- Holds the bearing pair of a vertical lift screw down in its housing.
- Datum: the housing's top face, on the screw's axis.
- Housing: 88 mm in diameter, four M5 screws on a 73 mm circle, bearing bore 47 mm.
- Bearing: outer ring's top 2 mm below the datum; the ring is 38 mm inside.
- A rotating hub of 30 mm passes through the middle.
- Above it turns a belt pulley, 67.5 mm over its flanges, whose underside is 8.4 mm up.
- Load: about 0.4 kN upward when the robot hangs from its lift; the working load goes down into the housing.
- Clean indoor air. We need 180 a year.

The cap must press on the bearing's outer ring and nothing else. Its spigot is 2.3 mm long where the ring lies 2 mm deep, so the cap stops 0.3 mm short of the housing and the screws clamp the ring. The spigot is 46.9 mm in diameter to enter the 47 mm bore, and the 40 mm hole clears the turning hub by 5 mm.

I turn it from C45 bar as an 88 mm disc, 6 mm thick. Its top then lies 2.1 mm under the pulley. The screws' heads reach partly beneath the pulley's flange, and even a low button head of 2.75 mm would touch. The four holes are therefore countersunk, and the heads lie flush.

The part in CadQuery (millimetres):

```python
"""Bearing cap. Its z = 0 is the underside of the disc, 0.3 mm above the housing's top face."""

from math import cos, radians, sin
import cadquery as cq

GROUND = 0.2  # the table under the housing is ground flat by this much on each face
TABLE_Z = 154
TABLE_T = 10 - 2 * GROUND
TABLE_TOP = TABLE_Z + TABLE_T
BEARING_D = 47
HOUSING_FLANGE = (88, 6)
HOUSING_PCD = 73
HOUSING_MOUTH = 40
BEARING_TOP = TABLE_TOP + HOUSING_FLANGE[1] - 2
BEARING_CAP_T = 6
BEARING_CAP_Z = TABLE_TOP + HOUSING_FLANGE[1] + 0.3  # the cap bears on the bearing's outer ring, not on the housing
CLEAR = {3: 3.4, 4: 4.5, 5: 5.5, 6: 6.6, 8: 9, 10: 11}
SUNK = 2.24  # ISO 10642 head, in diameters


def polar(r, angle):
    return r * cos(radians(angle)), r * sin(radians(angle))


def circle_of(d, count, start=0):
    """Points evenly spaced on a bolt circle."""
    return [polar(d / 2, start + k * 360 / count) for k in range(count)]


spigot = BEARING_D - 0.1
cap = (
    cq.Workplane("XY")
    .circle(HOUSING_FLANGE[0] / 2)
    .extrude(BEARING_CAP_T)
    .faces("<Z")
    .workplane(origin=(0, 0, 0))
    .circle(spigot / 2)
    .extrude(BEARING_CAP_Z - BEARING_TOP)
    .faces("<Z")
    .edges()
    .chamfer(0.4)
    .faces(">Z")
    .workplane(origin=(0, 0, 0))
    .hole(HOUSING_MOUTH)
    .pushPoints(circle_of(HOUSING_PCD, 4, 45))
    .cskHole(CLEAR[5], SUNK * 5, 90)
)

result = cap
```
